We need the outer body of a toy quadcopter that should look like a tailless stealth jet. It gives the shape, shields the propellers and lands the craft. Room: 280 wide, 260 long, 50 high (mm). Datum: the floor under the middle of the rotors, nose to -y.

Propellers 40 across turn at (±45, 0), z 26.8, and (0, ±50), z 33.3. A plastic frame enters from below. Its tray is 38.6 x 48.6, from z 17 to 29.2, with both rear corners cut off by 8. Its arms run out along both axes, up to 6.9 wide and up to z 27.1. Four 3 mm posts at (±8.4, ±21.4) reach z 32.8. A plate 22 x 48, crowned to R68, lies on the deck with its underside at z 34.7. Its 4.9 mm bosses come down round the posts to z 32 and clamp the body on the tray.

The lowest hard part hangs at z 2.5. Whole craft: about 45 g, falls of 1 m. Make 200,000 a year.

Weight and falls both point to bead foam: EPP, fused by steam in a mould parted at the wing's underside, with 1.5° of draft, and 1° in the arm slots and post holes.

The body is a 3 mm shell, hollow from below, because a solid one would spend thrust on foam that nobody sees. The ducts are 44 mm at the throat, which leaves just over 2 mm round the blades. Their walls, 3.3 mm thick at the throat, reach down past the wing and are slotted for the arms.

Ducts that end at the skin would not shield the blades all round. Outboard, the side blades turn 2.3 mm above the wing's top for over a third of their circle; the skin also lies up to 4.9 mm below the blades behind the rear rotor, and over 3 mm below them beside the front one. So the duct walls rise as rims wherever the skin is lower, to z 29.5 round the side rotors and z 36 round the other two, which is 2.7 mm above the middle of the blades. The rims are 3 mm thick at the top, like the shell, and the draft thickens them downward.

Round each post a pad of foam 3.6 mm thick stands on the tray. The plate's bosses squeeze it to 2.8 mm, so the body sits tight without glue. Two 7 mm studs fill the tray's cut corners, and the body cannot go on backwards.

Three skids, one under the nose and two behind the side ducts, reach the floor and keep the hard parts 2.5 mm off it. Inside the shell they run on as ribs.

The part in build123d (millimetres):

```python
"""Body."""

import functools
import math
from build123d import *

ROTOR_X, ROTOR_Y = 45, 50
DUCT_D = 44
DRAFT = 1
FOAM_DRAFT = 1.5
WALL = 0.8
PLAY = 0.1
BEYOND = 300  # size of a tool body that reaches past the whole craft
WING_Z, WING_T = 19.5, 5
WING_TOP = WING_Z + WING_T
BODY_TOP, HOLLOW_Z = 45.5, 7.5  # above the body, and below its duct walls
SHELL, DUCT_WALL = 3, 3.3  # hollow from below, so that it also flies in a foam of 150 g/l
RIM_ABOVE_CUP = 26.1  # the ducts' rims end 2.7 above the middle of the blades
WING_PLAN = [(0, -144.5), (24.5, -104), (36, -59), (123.5, 43), (113.5, 53.5), (73.5, 53.5), (31.5, 92), (19, 86.5), (15.5, 87.7), (0, 82.3)]
WING_CORNER_R, WING_EDGE_R, WING_EDGE_END = 1.5, 0.7, 66
CHIN_Y, CHIN_RISE = -106, 1.8  # the underside rises to the point of the nose
BACK_ROWS = [  # y, height of the spine, then (x, z) outward from it; the last point lies in the wing or beyond its edge
    (-146, 22.3, (0.4, 22.2), (0.9, 22.1), (1.5, 21.9), (2.1, 21.6), (2.7, 21.3), (3.3, 21), (3.9, 20.7), (4.5, 20.4)),
    (-130, 30, (0.9, 29.6), (2.3, 28.7), (3.9, 27.5), (5.5, 26.3), (7, 25.1), (8.4, 24), (9.8, 22.9), (11.2, 21.8)),
    (-116, 35.8, (1.8, 35.3), (4.6, 34.1), (7.8, 32.1), (10.8, 29.6), (13.4, 27.2), (15.6, 25.2), (17.6, 23.6), (19.6, 22.1)),
    (-104, 39.9, (3.2, 39.5), (7, 38), (11, 35.1), (14.5, 31.5), (18, 28.2), (21.3, 25.8), (24.3, 24.1), (27, 22.7)),
    (-88, 44, (4, 43.4), (8, 41.5), (12, 38.1), (16, 33.1), (20.5, 28.7), (24.7, 26), (28.5, 24.3), (32, 23.1)),
    (-72, 44.2, (4, 43.5), (8, 41.4), (12, 37.7), (17, 32.2), (22.5, 28.3), (27.7, 26.1), (32.6, 24.6), (37, 23.5)),
    (-58, 40.5, (4.5, 39.7), (9, 37.3), (15, 32.7), (21, 29.5), (27, 27.8), (32, 26.2), (36.5, 24.8), (41, 23.7)),
    (-45, 35.2, (6, 34.8), (12, 33.3), (20, 31.7), (28, 31.7), (34, 29.9), (38.5, 26.7), (42.5, 24.8), (47, 24)),
    (-30, 35, (6, 34.8), (12, 34.2), (20, 34.2), (29, 35.1), (37, 31.7), (42.5, 27.2), (47, 24.9), (52, 24)),
    (-15, 35, (6, 34.8), (12, 34.4), (20, 36.7), (30, 36.9), (39, 32.7), (45.5, 27.4), (50.5, 24.9), (56, 24)),
    (0, 35, (6, 34.8), (12, 34.5), (20, 38), (31, 38.5), (42, 34.1), (49.5, 27.8), (55, 24.9), (61, 24)),
    (20, 35, (6, 34.8), (12, 34.5), (20, 38.1), (32, 38.6), (44, 34.1), (52, 27.8), (58, 24.9), (64, 24)),
    (45, 35, (6, 34.8), (12, 34.7), (20, 37.9), (32, 38.3), (44, 33.9), (52, 27.8), (58, 24.9), (64, 24)),
    (62, 30, (6, 30.3), (12, 32.9), (20, 36.7), (32, 37.4), (44, 33.1), (52, 27.6), (58, 24.9), (64, 24)),
    (72, 28.4, (6, 28.6), (12, 31.5), (20, 35.5), (32, 36), (44, 32.3), (52, 27.5), (58, 24.9), (64, 24)),
    (90, 28.1, (6, 28.1), (12, 29.2), (20, 31.3), (32, 32.5), (44, 30.5), (52, 27.3), (58, 24.9), (64, 24)),
]
LOFT_SECTIONS = 30
WING_ROOT_Y = -66  # ahead of this the nose runs right out to the edge
BACK_PLAN = [(0, -150), (70, -150), (70, 96), (50.7, 96), (49.8, 58), (42, 55.5), (36, 65.5), (28, 58.5), (21, 66), (13.5, 96), (0, 96)]
CANOPY = [(0, -116.5), (11, -106), (12, -85), (0, -76)]
CANOPY_Z, CANOPY_RISE = 30.5, 0.5
BELLY_ROWS = [  # how far the duct walls reach down: y, half width of the keel, half width at the wing, z of the keel
    (-78, 13.5, 24, 15.5), (-62, 17, 28, 13), (-45, 22, 30, 12.5), (-31, 15, 30, 9.5), (-24, 15, 30, 9.5), (-18, 22, 30, 12.5),
    (30, 22, 30, 12.5), (58, 17, 27, 16), (77, 6.5, 20, 16.3)]
SKID_TOP, SKID_R = WING_Z + 2, 3
NOSE_SKID = [(-117, SKID_TOP), (-116.5, 13), (-101.5, 0), (-96, 0), (-91, SKID_TOP)]  # y, z
MAIN_SKID = [(23.5, SKID_TOP), (23.8, 13.5), (34, 0), (40, 0), (45, SKID_TOP)]
NOSE_SKID_T, MAIN_SKID_T, MAIN_SKID_X = 3.5, 6.5, 51
FOAM_GAP, FOAM_SQUEEZE, FOAM_PAD_D = 0.15, 0.8, 9
KEY_AT, KEY_D, KEY_DEPTH = (18, 23), 7, 5  # two studs fill the tray's cut rear corners, so the body fits one way only
PLATE_W = 22
PLATE_L = 48
PLATE_T = 1
PLATE_Z, CROWN_R = 34.7, 68  # its underside at the middle
POST_PITCH = (16.8, 42.8)
POST_D = 3
POST_TOP = 32.8
POST_SOCKET = 0.8
PLATE_BOSS_D, PLATE_BOSS_Z = 4.9, POST_TOP - POST_SOCKET
TRAY_W = 38.6
TRAY_L = 48.6
TRAY_Z, TRAY_TOP = 17, 29.2
ARM_TOP = 22.5
ROOT_W = 6.9
SIDE_ARM_BACK = [(29, ARM_TOP), (34.5, 17)]  # distance from the middle, z
SIDE_ARM_BELLY = [(28, TRAY_Z), (32, 13)]
END_ARM_BACK = [(40, ARM_TOP)]
END_ARM_BELLY = [(32, TRAY_Z), (42, 18.5)]  # to bear a knock in PP
SIDE_CUP_Z, END_CUP_Z = 3.4, 9.9  # the lower ends stay clear of the floor
LED_FLANGE_D = 3.8
LED_Z = 24.3
FLANGE_GROOVE = LED_FLANGE_D + 2 * PLAY
CHEEK_TOP = LED_Z + FLANGE_GROOVE / 2 + WALL
SIDE_ARM = dict(reach=ROTOR_X, root=TRAY_W / 2, cup_z=SIDE_CUP_Z, back=SIDE_ARM_BACK, belly=SIDE_ARM_BELLY)
END_ARM = dict(reach=ROTOR_Y, root=TRAY_L / 2, cup_z=END_CUP_Z, back=END_ARM_BACK, belly=END_ARM_BELLY)
ARMS = {"front": (-90, END_ARM), "left": (0, SIDE_ARM), "rear": (90, END_ARM), "right": (180, SIDE_ARM)}


def lean(height, angle=DRAFT):
    return height * math.tan(math.radians(angle))


def both_sides(half):
    """A closed outline from its left half."""
    return [*half, *[(-x, y) for x, y in reversed(half) if x]]


def block(width, length, z0, z1, draft=DRAFT, radius=0, at=(0, 0)):
    """A block of that size at z0 which narrows toward z1."""
    with BuildPart() as part:
        with BuildSketch(Plane.XY.offset(z0)):
            with Locations(at):
                RectangleRounded(width, length, radius) if radius else Rectangle(width, length)
        extrude(amount=z1 - z0, taper=draft)
    return part.part


def pin(d, z0, z1, draft=DRAFT):
    """A round boss or core pin of that diameter at z0 which narrows toward z1."""
    with BuildPart() as part:
        with BuildSketch(Plane.XY.offset(z0)):
            Circle(d / 2)
        extrude(amount=z1 - z0, taper=draft)
    return part.part


def prism(outline, z0, z1, draft):
    with BuildPart() as part:
        with BuildSketch(Plane.XY.offset(z0)):
            Polygon(*outline, align=None)
        extrude(amount=z1 - z0, dir=(0, 0, 1), taper=draft)
    return part.part


def across(profile, width, plane=Plane.XZ):
    """A side profile, drawn out to both sides of its plane."""
    with BuildPart() as part:
        with BuildSketch(plane):
            Polygon(*profile, align=None)
        extrude(amount=width / 2, both=True)
    return part.part


def turned(profile):
    """An (r, z) profile turned about z."""
    with BuildPart() as part:
        with BuildSketch(Plane.XZ):
            Polygon(*profile, align=None)
        revolve(axis=Axis.Z)
    return part.part


def faired(rows, count):
    """Rows at even steps, on curves that pass through the given ones and never overshoot them."""
    steps = [b[0] - a[0] for a, b in zip(rows, rows[1:])]
    rates = [[(v - u) / h for u, v in zip(a, b)] for a, b, h in zip(rows, rows[1:], steps)]
    slopes = [rates[0], *([2 * p * q / (p + q) if p * q > 0 else 0 for p, q in zip(a, b)] for a, b in zip(rates, rates[1:])), rates[-1]]
    out = []
    for i in range(count):
        s, k = i * sum(steps) / (count - 1), 0
        while k < len(steps) - 1 and s > steps[k]:
            s, k = s - steps[k], k + 1
        t, h = s / steps[k], steps[k]
        out.append([(1 + 2 * t) * (1 - t) ** 2 * a + t * (1 - t) ** 2 * h * p + t * t * (3 - 2 * t) * b + t * t * (t - 1) * h * q
                    for a, b, p, q in zip(rows[k], rows[k + 1], slopes[k], slopes[k + 1])])
    return out


@functools.cache
def back(wall=0, base=WING_Z - 1):
    """Nose, canopy hump, engine humps and tail deck as one faired loft; with a wall, the room under that skin."""
    rows = [(y, 0, top, *(v for point in points for v in point)) for y, top, *points in BACK_ROWS]
    grid = []
    for y, *values in faired(rows, LOFT_SECTIONS):
        left = [Vector(x, y, z) for x, z in zip(values[::2], values[1::2])]
        grid.append([*(Vector(-p.X, y, p.Z) for p in left[:0:-1]), *left])

    def under(i, k):
        step = lambda line, n: line[min(n + 1, len(line) - 1)] - line[max(n - 1, 0)]
        normal = step(grid[i], k).cross(step([row[k] for row in grid], i)).normalized()
        return grid[i][k] - Vector(0, 0, wall / normal.Z)

    sections = []
    for i, row in enumerate(grid):
        points = [under(i, k) for k in range(len(row))]
        crown = Edge.make_spline(points, parameters=list(range(len(points))))
        panels = [crown.trim(a, b) for a, b in zip(points[::2], points[2::2])]
        corners = [points[-1], Vector(points[-1].X, row[0].Y, base), Vector(points[0].X, row[0].Y, base), points[0]]
        sections.append(Wire([*panels, *(Edge.make_line(a, b) for a, b in zip(corners, corners[1:]))]))
    return Solid.make_loft(sections)


def wing_outline():
    """The plan of the wing, drawn up through the whole body with the foam's draft."""
    with BuildPart() as part:
        with BuildSketch(Plane.XY.offset(WING_Z)) as plan:
            Polygon(*both_sides(WING_PLAN), align=None)
            fillet(plan.vertices(), WING_CORNER_R)
        extrude(amount=BODY_TOP - WING_Z, dir=(0, 0, 1), taper=FOAM_DRAFT)
    return part.part


def skids(top=SKID_TOP):
    """The three skids; above the underside of the wing they run on as ribs."""
    made = []
    for profile, x, thick in ((NOSE_SKID, 0, NOSE_SKID_T), (MAIN_SKID, MAIN_SKID_X, MAIN_SKID_T), (MAIN_SKID, -MAIN_SKID_X, MAIN_SKID_T)):
        flare = lean(BODY_TOP - SKID_TOP, FOAM_DRAFT)
        with BuildPart() as part:
            with BuildSketch(Plane.YZ) as side:
                Polygon(*profile, (profile[-1][0] + flare, BODY_TOP), (profile[0][0] - flare, BODY_TOP), align=None)
                fillet(side.vertices().filter_by_position(Axis.Y, -1, WING_Z), SKID_R)
            extrude(amount=thick, both=True)
            add(block(thick, BEYOND, 0, top, -FOAM_DRAFT), mode=Mode.INTERSECT)
        made.append(Pos(x, 0) * part.part)
    return made


def chin():
    nose = WING_PLAN[0][1]
    return across([(CHIN_Y, WING_Z), (nose, WING_Z + CHIN_RISE), (nose, WING_Z)], 2 * DUCT_D, Plane.YZ)


def ducts():
    """The four ducts, narrowest at the underside of the wing."""
    r = DUCT_D / 2
    duct = turned([(0, -1), (r + lean(WING_Z + 1, FOAM_DRAFT), -1), (r, WING_Z), (r + lean(BODY_TOP - WING_Z, FOAM_DRAFT), BODY_TOP), (0, BODY_TOP)])
    return [Rot(0, 0, angle) * Pos(arm["reach"], 0) * duct for angle, arm in ARMS.values()]


def rims():
    """Round the blades the duct walls rise above the skin, one shell thick at the top; drawn solid, for the ducts to bore out."""
    made, foot = [], WING_TOP - SHELL / 2
    for angle, arm in ARMS.values():
        top = arm["cup_z"] + RIM_ABOVE_CUP
        r = DUCT_D / 2 + lean(top - WING_Z, FOAM_DRAFT) + SHELL
        made.append(Rot(0, 0, angle) * Pos(arm["reach"], 0) * pin(2 * (r + lean(top - foot, FOAM_DRAFT)), foot, top, FOAM_DRAFT))
    return made


def crown(top):
    """All that lies under the crown of the deck, with its middle at that height."""
    with BuildPart() as part:
        with BuildSketch(Plane.XZ):
            with Locations((0, PLATE_Z - CROWN_R)):
                Circle(CROWN_R + top - PLATE_Z)
        extrude(amount=PLATE_L, both=True)
    return part.part


def inside_plan(half):
    """What lies one wall inside an outline, drawn up with the foam's draft."""
    with BuildPart() as part:
        with BuildSketch(Plane.XY.offset(HOLLOW_Z)):
            Polygon(*both_sides(half), align=None)
            offset(amount=lean(TRAY_Z - HOLLOW_Z, FOAM_DRAFT) - SHELL, kind=Kind.INTERSECTION)
        extrude(amount=BODY_TOP - HOLLOW_Z, dir=(0, 0, 1), taper=FOAM_DRAFT)
    return part.part


@functools.cache
def hollow():
    """The room under the skin. It leaves a rim, the duct walls, the ribs of the skids, and four pads and two studs for the tray."""
    with BuildPart() as room:
        with Locations((0, WING_ROOT_Y, 0)):
            Box(BEYOND, BEYOND, WING_TOP - SHELL, align=(Align.CENTER, Align.MIN, Align.MIN))
        add(back(SHELL, 1) & inside_plan(BACK_PLAN))
        add(inside_plan(WING_PLAN), mode=Mode.INTERSECT)
        ring = pin(DUCT_D + 2 * (DUCT_WALL - lean(WING_Z, FOAM_DRAFT)), 0, BODY_TOP, -FOAM_DRAFT)
        add([Rot(0, 0, angle) * Pos(arm["reach"], 0) * ring for angle, arm in ARMS.values()], mode=Mode.SUBTRACT)
        add(skids(BODY_TOP), mode=Mode.SUBTRACT)
        add(block(PLATE_W + 2 * SHELL, PLATE_L + 2 * SHELL, TRAY_TOP, BODY_TOP, -FOAM_DRAFT) - crown(PLATE_Z - SHELL - PLAY), mode=Mode.SUBTRACT)
        with Locations((0, KEY_AT[1])), GridLocations(2 * KEY_AT[0], 0, 2, 1):
            add(pin(KEY_D, TRAY_TOP - KEY_DEPTH, BODY_TOP, -FOAM_DRAFT), mode=Mode.SUBTRACT)
        with GridLocations(*POST_PITCH, 2, 2):
            add(pin(FOAM_PAD_D, TRAY_TOP, BODY_TOP, -FOAM_DRAFT), mode=Mode.SUBTRACT)
    return room.part


def frame_ways():
    """The slots for the arms in the duct walls, and the holes for the posts."""
    with BuildPart() as room:
        slot = ROOT_W + 2 * FOAM_GAP
        add(block(2 * ROTOR_X, slot, HOLLOW_Z, CHEEK_TOP + FOAM_GAP))
        add(block(slot, 2 * ROTOR_Y, HOLLOW_Z, CHEEK_TOP + FOAM_GAP))
        with GridLocations(*POST_PITCH, 2, 2):
            add(pin(POST_D + 4 * FOAM_GAP, CHEEK_TOP, PLATE_BOSS_Z + FOAM_SQUEEZE))
    return room.part


with BuildPart() as body:
    # flat wing and sculpted back, trimmed to the plan
    with Locations((0, WING_ROOT_Y, WING_Z - 2)):
        Box(BEYOND, BEYOND, WING_T + 2, align=(Align.CENTER, Align.MIN, Align.MIN))
    add(back() & prism(both_sides(BACK_PLAN), WING_Z - 1.5, BODY_TOP, FOAM_DRAFT))
    add(wing_outline(), mode=Mode.INTERSECT)
    # round upper edge of nose and wing
    outline = body.faces().sort_by(Axis.Z)[0].outer_wire()
    on_rim = lambda p: abs(p.Z - WING_TOP) < 1.5 and outline.distance_to((p.X, p.Y, WING_Z)) < 0.3
    fillet([e for e in body.edges() if all(on_rim(e @ t) for t in (0, 0.5, 1)) and e.center().Y < WING_EDGE_END], WING_EDGE_R)
    add(chin(), mode=Mode.SUBTRACT)
    # canopy, belly, rims of the ducts, hollow underside and skids
    add(back().moved(Pos(0, 0, CANOPY_RISE)) & prism(both_sides(CANOPY), CANOPY_Z, BODY_TOP, FOAM_DRAFT))
    for y, keel, chine, z in BELLY_ROWS:
        with BuildSketch(Plane.XZ.offset(-y)):
            Polygon((-keel, z), (keel, z), (chine, WING_Z + 1), (-chine, WING_Z + 1), align=None)
    loft(ruled=True)
    add(rims())
    add(hollow(), mode=Mode.SUBTRACT)
    add(skids())
    add(ducts(), mode=Mode.SUBTRACT)
    # seat of the top plate, whose bosses squeeze the foam against the tray
    add(block(PLATE_W + 2 * FOAM_GAP, PLATE_L + 2 * FOAM_GAP, POST_TOP, BODY_TOP, -FOAM_DRAFT) - crown(PLATE_Z), mode=Mode.SUBTRACT)
    with GridLocations(*POST_PITCH, 2, 2):
        add(pin(PLATE_BOSS_D + FOAM_GAP, PLATE_BOSS_Z + FOAM_SQUEEZE, PLATE_Z + PLATE_T, -FOAM_DRAFT), mode=Mode.SUBTRACT)
    add(frame_ways(), mode=Mode.SUBTRACT)

result = body.part
```
